- Structural plate of a four-rotor camera drone, joining motors, battery, camera cage and electronics.
- Datum: rotor centre, nose −y; mm.
- Motors, underneath: (±56.6, ±56.6), four M2 on a 12 circle, on the x and y axes; 9 N up each.
- Guard, underneath: M2 (±28.5, ±10.5), M3 (0, 48.5); its shoulders stand at x ±33.3, each with a tooth that reaches in to x ±29.5 at y = 0, 10 wide at the root and 2.4 at the tip.
- Nose posts, underneath: M2 (±19.5, −100).
- Electronics posts: M2 (±18, 0), (0, ±18); they bring 8 W of heat.
- Battery bridge, on top: M3 (±22.4, −16.4), (±22.4, 28.4); 14 N down. A strap slides on the plate beneath it.
- Camera cage, on top: M3 (±15, −34.5); its front screws run through to the nose posts.
- Battery plug: 15.8 × 8 at (0, 84), M2.5 at x ±10.4; 40 N up.
- USB-C socket: 8.94 × 3.26 at (0, −26), M2 at x ±8.5.
- Lead grommet: Ø7 at (0, −56).
- 0 to 45 °C; 1,500 a year. Keep it light and stiff.

Stiffness under the motors governs, with mass close behind. I mill 7075-T6 plate, 3.5 mm thick, and pocket it 2.6 mm deep from below. That leaves a 0.9 mm skin, with rims, ribs and a pad round each screw.

A rear arm is about 12.4 mm wide with 31 mm⁴ of inertia. At 9 N and 39 mm it lifts 0.08 mm. The plug pull is the harder load on the tail: 40 N × 29 mm over about 25 mm³ gives 46 MPa, far below yield.

Braces run from the front motor pads to the nose posts. Screws under the strap are countersunk, so it slides freely. The bridge and rear cage screws go into six press nuts in 4.2 mm holes. The metal also spreads the electronics' heat.

Holes and the 0.4 mm edge chamfer are cut from above. Pins in the 4.5 mm holes at the motor centres then locate the plate for pockets and outline from below.

The part in CadQuery (millimetres):

```python
"""Main plate."""

import math
import cadquery as cq

WHEELBASE = 160
ARM = WHEELBASE / 2 / math.sqrt(2)
MOTORS = [(ARM, -ARM), (-ARM, -ARM), (-ARM, ARM), (ARM, ARM)]  # front left, front right, rear right, rear left
PLATE_T = 3.5
M2_CLEAR, M25_CLEAR, M3_CLEAR = 2.2, 2.7, 3.2
M2_SINK, M3_SINK = 4.5, 6.7
M25_SINK = 4  # a small head
PRESS_NUT_HOLE = 4.2  # self-clinching nut M3
MOTOR_PCD = 12  # motor foot: 4 x M2 on 12
PAD_LOBE, PAD_BLEND, SHAFT_HOLE = 3.6, 3, 4.5
PLATE_EDGE, PLATE_CORNER = 0.4, 1.7
PLATE_SKIN = 0.9  # over the pockets of the underside
NOSE_POST, BRACE_TIP = (19.5, -100), 3.1
PLATE_NOSE, PLATE_SIDE, PLATE_NOTCH = -68, 33, 29
TAIL_SCREW = (0, 48.5)
SIDE_SCREW = (28.5, 10.5)
EAR_SCREW = (15, -34.5)
XT60_Y = 84
XT60_SCREWS = 20.8
XT60_BODY = (15.8, 8)
TOP_USB_Y, TOP_USB_SCREWS = -26, 17
USB_SLOT = (9.5, 3.8)
VENT_AT, VENT = (13, -21), (9, 3)
GPS_HOLE_Y, GPS_HOLE = -56, 7  # the plug of the satellite module's lead passes it
STACK = 25.5  # flight stack standard: 4 x M2 on a 25.5 square
STACK_R = STACK / math.sqrt(2)
PLUG_PLAY = 0.2
BRIDGE_Y = 6
BRIDGE_SCREWS = 44.8


def polar(r, degrees, about=(0, 0)):
    return about[0] + r * math.cos(math.radians(degrees)), about[1] + r * math.sin(math.radians(degrees))


def both_sides(*points):
    return [(side * p[0], *p[1:]) for p in points for side in (1, -1)]


def symmetric(half):
    """The corners of a whole outline from those of its +x half."""
    return half + [(-p[0], *p[1:]) for p in reversed(half) if p[0]]


def rounded(corners):
    """A closed wire through corners (x, y) or (x, y, radius)."""
    points, ends, edges = [cq.Vector(c[0], c[1]) for c in corners], [], []
    for k, (corner, p) in enumerate(zip(corners, points)):
        back, on = (points[k - 1] - p).normalized(), (points[(k + 1) % len(points)] - p).normalized()
        r, half = corner[2] if len(corner) > 2 else 0, back.getAngle(on) / 2
        reach = r / math.tan(half)
        ends.append((p + back * reach, p + (back + on).normalized() * (r * (1 / math.sin(half) - 1)), p + on * reach))
    for (start, middle, end), following in zip(ends, ends[1:] + ends[:1]):
        if (end - start).Length > 1e-6:
            edges.append(cq.Edge.makeThreePointArc(start, middle, end))
        edges.append(cq.Edge.makeLine(end, following[0]))
    return cq.Wire.assembleEdges(edges)


def prism(outlines, height):
    return cq.Workplane("XY").newObject(outlines).toPending().extrude(height)


PAD_SCREWS = [polar(MOTOR_PCD / 2, 90 * k) for k in range(4)]
MOTOR_SCREWS = [(x + u, y + v) for x, y in MOTORS for u, v in PAD_SCREWS]
STACK_SCREWS = [polar(STACK_R, 90 * k) for k in range(4)]
SIDE_SCREWS = both_sides(SIDE_SCREW, (SIDE_SCREW[0], -SIDE_SCREW[1]))
LEG_SCREWS = [(x, BRIDGE_Y + y) for x, y in both_sides((BRIDGE_SCREWS / 2, -BRIDGE_SCREWS / 2), (BRIDGE_SCREWS / 2, BRIDGE_SCREWS / 2))]
PRESS_NUTS = LEG_SCREWS + both_sides(EAR_SCREW)
PLUG_SCREWS, USB_SCREWS = both_sides((XT60_SCREWS / 2, XT60_Y)), both_sides((TOP_USB_SCREWS / 2, TOP_USB_Y))
PLATE_SUNK = USB_SCREWS + STACK_SCREWS + SIDE_SCREWS
TAIL_SLOTS = [[(4.7, 68.5, 1.1), (4.7, 64.5, 1.1), (6.5, 62, 1.1), (8.3, 64.5, 1.1), (8.3, 68.5, 1.1), (6.5, 71, 1.1)],
              [(3.6, 59.6, 0.9), (3.6, 53, 2), (5.3, 50, 2), (5.3, 45.3, 2), (8.4, 41.2, 0.9), (9.8, 43, 0.9), (7.5, 49.5, 4), (7.3, 55.2, 2)]]
POCKETS = [[(1.3, -14.4), (16, -14.4), (19.4, -11.6), (25, -11.6), (25, -3.3), (14.7, -3.3, 2.6), (14.7, 3.3, 2.6), (25, 3.3), (25, 19, 4), (17, 24.6, 4), (1.3, 24.6), (1.3, 21), (3.6, 19.8),
            (3.6, 16), (1.3, 14)],
           [(1.3, 31), (11.4, 31), (9.4, 39), (1.3, 41.5)],
           [(17, -21.4), (28.6, -21.4), (52.4, -46.8), (48.6, -50.8), (39, -40.2, 14), (19.8, -39.8), (19.8, -31, 4), (17, -28.6)],
           [(36.6, 32), (51.2, 46.5), (46.7, 51), (33.2, 36.6)],
           [(1.3, -51.3), (4.8, -53.4, 3), (4.8, -58.6, 3), (1.3, -60.7), (1.3, -65.8), (12.8, -65.8), (12.8, -40.4), (10.2, -37.6, 3), (10.2, -29.6), (1.3, -29.6)]]
TAIL_POCKET = symmetric([(2.1, 54), (2.1, 61, 4), (3.2, 64, 4), (3.2, 78)])


def mirrored_pairs(outlines):
    return [rounded([(side * x, y, r) for x, y, r in corners]) for corners in outlines for side in (1, -1)]


def plate_pockets():
    """They leave a rim, ribs and a pad round each screw.."""
    *pairs, tail = [[(*corner, PLATE_CORNER)[:3] for corner in pocket] for pocket in (*POCKETS, TAIL_POCKET)]
    return [*mirrored_pairs(pairs), rounded(tail)]


def plate_outline():
    """The routed outline."""
    lobe = MOTOR_PCD / 2 + PAD_LOBE
    end, root = PAD_LOBE - 0.4, PAD_LOBE + 0.5
    pad = [(end, -lobe, end - 0.05), (root, -root, PAD_BLEND), (lobe, -end, end - 0.05), (lobe, end, end - 0.05), (root, root, PAD_BLEND), (end, lobe, end - 0.05)]
    tip = [(*polar(BRACE_TIP * math.sqrt(2), a, NOSE_POST), BRACE_TIP - 0.05) for a in (184, 274)]
    window = [(15, PLATE_NOSE, 3), (15, -42.5, 14), (38, -42.5, 12), (46.3, -53, 12), (46.3, -64.5, 12)]
    front = [(ARM + x, y - ARM, r) for x, y, r in [(-4.2, -lobe, 6), *pad, (-1, lobe, PLATE_CORNER)]]
    rear = [(ARM + x, ARM + y, r) for x, y, r in [(-0.9, -lobe, PLATE_CORNER), *pad, (-end, lobe, end - 0.05), (-root, root, PAD_BLEND), (-lobe, end, end - 0.05), (-lobe, -0.9, PLATE_CORNER)]]
    waist = [(PLATE_SIDE, -22, 14), (PLATE_SIDE, -5.5, 1.5), (PLATE_NOTCH, -1.5, PLATE_CORNER), (PLATE_NOTCH, 1.5, PLATE_CORNER), (PLATE_SIDE, 5.5, 1.5), (PLATE_SIDE, 23, 14)]
    tail = [(26, 33.8, 8), (14.5, 33.8, 8), (11, 63, 26), (20.8, 80, 10), (14.5, 92.6, 8), (0, 90.6, 20)]
    return rounded(symmetric(window + tip + front + waist + rear + tail))


xt60_window = (
    cq.Workplane("XY")
    .center(0, XT60_Y)
    .rect(XT60_BODY[0] + 2 * PLUG_PLAY, XT60_BODY[1] + 2 * PLUG_PLAY)
    .extrude(-PLATE_T)
    .edges("|Z")
    .fillet(0.9)
)

plate = (
    prism([plate_outline()], -PLATE_T)
    .faces(">Z")
    .edges()
    .chamfer(PLATE_EDGE)
    .cut(xt60_window)
    .pushPoints([(0, TOP_USB_Y)])
    .slot2D(*USB_SLOT)
    .cutBlind(-PLATE_T)
    .pushPoints(both_sides(VENT_AT))
    .slot2D(*VENT, angle=90)
    .cutBlind(-PLATE_T)
    .cut(prism(mirrored_pairs(TAIL_SLOTS), -PLATE_T))
    .cut(prism(plate_pockets(), PLATE_T - PLATE_SKIN).translate((0, 0, -PLATE_T)))
)
for places, d in ((MOTOR_SCREWS, M2_CLEAR), (MOTORS, SHAFT_HOLE), (both_sides(NOSE_POST), M2_CLEAR), (PRESS_NUTS, PRESS_NUT_HOLE), ([(0, GPS_HOLE_Y)], GPS_HOLE)):
    plate = plate.pushPoints(places).hole(d)
for places, d, sink in ((PLATE_SUNK, M2_CLEAR, M2_SINK), (PLUG_SCREWS, M25_CLEAR, M25_SINK), ([TAIL_SCREW], M3_CLEAR, M3_SINK)):
    plate = plate.pushPoints(places).cskHole(d, sink, 90)

result = plate
```
